- Two cover screws on a table-top eating arm sit in round recesses. Each recess needs closing against food and wet cloths.
- Recess: 10 mm across with a flat floor. The outer surface slopes, so the recess is 1.6 mm deep at its lower edge and 3.5 mm at its upper edge.
- In the middle of the floor stands a button head, 5.7 mm across and 1.65 mm high.
- A technician must get the cover out with a fingernail and push it back in, many times. No glue.
- No load beyond wiping.
- 500 a year.

A soft push-in plug suits a recess that is opened by hand, so I mould it in silicone. The material also lets the gripping ring strip from a simple mould.

The plug is 2.9 mm high. Its inner end starts at 9.4 mm to find the hole, swells to 10.5 mm and returns to 10 mm. That ring squeezes 0.25 mm a side. It sits only 1 mm above the floor, because the recess is just 1.6 mm deep at its lower edge and a higher ring could lose its grip there.

A pocket 6 mm wide and 1.8 mm deep clears the screw's head, so the plug seats on the floor around it. The outer edge is rounded by 0.5 mm, and a shallow 5 mm dimple marks the face.

The part in CadQuery (millimetres):

```python
"""Plug. Soft, so that a fingernail gets it out; its ring grips the seat."""

import cadquery as cq

LEAD = 0.5  # radius of the outer edge
PLUG_D = 10
PLUG_H = 2.9
PLUG_DIMPLE = (5, 0.3)
PLUG_ROOM, PLUG_RING_H, PLUG_SQUEEZE = (6, 1.8), 1, 0.5

radius, ring, (room, depth), (dimple, dip) = PLUG_D / 2, (PLUG_D + PLUG_SQUEEZE) / 2, PLUG_ROOM, PLUG_DIMPLE
plug = (
    cq.Workplane("XZ")
    .polyline([(room / 2, 0), (radius - 0.3, 0), (ring, PLUG_RING_H), (radius, depth), (radius - 0.1, PLUG_H),
               (dimple / 2, PLUG_H), (dimple / 2 - dip, PLUG_H - dip), (0, PLUG_H - dip), (0, depth), (room / 2 - 0.1, depth)])
    .close()
    .revolve(360, (0, 0, 0), (0, 1, 0))
    .faces(">Z")
    .edges(cq.selectors.RadiusNthSelector(-1))
    .fillet(LEAD)
)

result = plug
```
